Four legs carry the tabletop of a bench rig that weighs up to 3 kg. Heights are from the leg's lower end.

- The tabletop's underside lies 117 mm up, and all four legs must meet it without rocking.
- Two corner brackets, 20 mm wide, seat on neighbouring faces at the top. Each has an M5 screw at 101 mm and a centred tongue, 5.8 mm wide, 1 mm high and 8 mm long, that needs a recess at the very top.
- A rubber foot with a 4.6 mm stem, 6 mm long, is pushed into the lower end.
- On the rear legs, M5 screws hold a panel at 18 and 78 mm; one of them also holds cable clips at 23 and 53 mm, on the face opposite the panel. Technicians want to shift these without drilling.
- Indoor use. We need 12 a year.

Fixings that move without drilling point to a slotted profile, and the 20 mm wide brackets to the 20 series. It is sold ready anodised in 6063-T6, so a leg costs one saw cut and one facing cut.

Each face has a 6 mm slot, open to 12 mm behind a 2 mm lip. M5 slot nuts slide in it to any height, and the bracket's 5.8 mm tongue keys into its top end, so the leg cannot turn on its screw. The core's 4.2 mm bore grips the 4.6 mm rubber stem with no further work.

The length is 117 mm. Sawing alone would leave the four slightly unequal, so one end is faced to length. The load, under 8 N a leg at rest, doesn't decide the section; the brackets and slot nuts do.

The part in CadQuery (millimetres):

```python
"""Leg."""

import cadquery as cq

DECK = 124  # the plate's top, over the bench
PLATE_T = 5
FOOT_H = 2
LEG_W, LEG_BORE, LEG_CORNER = 20, 4.2, 0.8  # 20 series T-slot profile
SLOT_W, SLOT_LIP, SLOT_ROOM, SLOT_DEPTH = 6, 2, 12, 6
UNDER = DECK - PLATE_T
LEG_L = UNDER - FOOT_H


def leg_outline():
    face = LEG_W / 2
    half = [(face - LEG_CORNER, face), (SLOT_W / 2, face), (SLOT_W / 2, face - SLOT_LIP), (SLOT_ROOM / 2, face - SLOT_LIP),
            (SLOT_ROOM / 2, face - SLOT_DEPTH + (SLOT_ROOM - SLOT_W) / 2), (SLOT_W / 2, face - SLOT_DEPTH)]
    side = half + [(-x, y) for x, y in reversed(half)]
    outline = []
    for _ in range(4):
        outline += side
        side = [(-y, x) for x, y in side]  # a quarter turn
    return outline


leg = (
    cq.Workplane("XY")
    .polyline(leg_outline())
    .close()
    .moveTo(0, 0)
    .circle(LEG_BORE / 2)
    .extrude(LEG_L)
)

result = leg
```
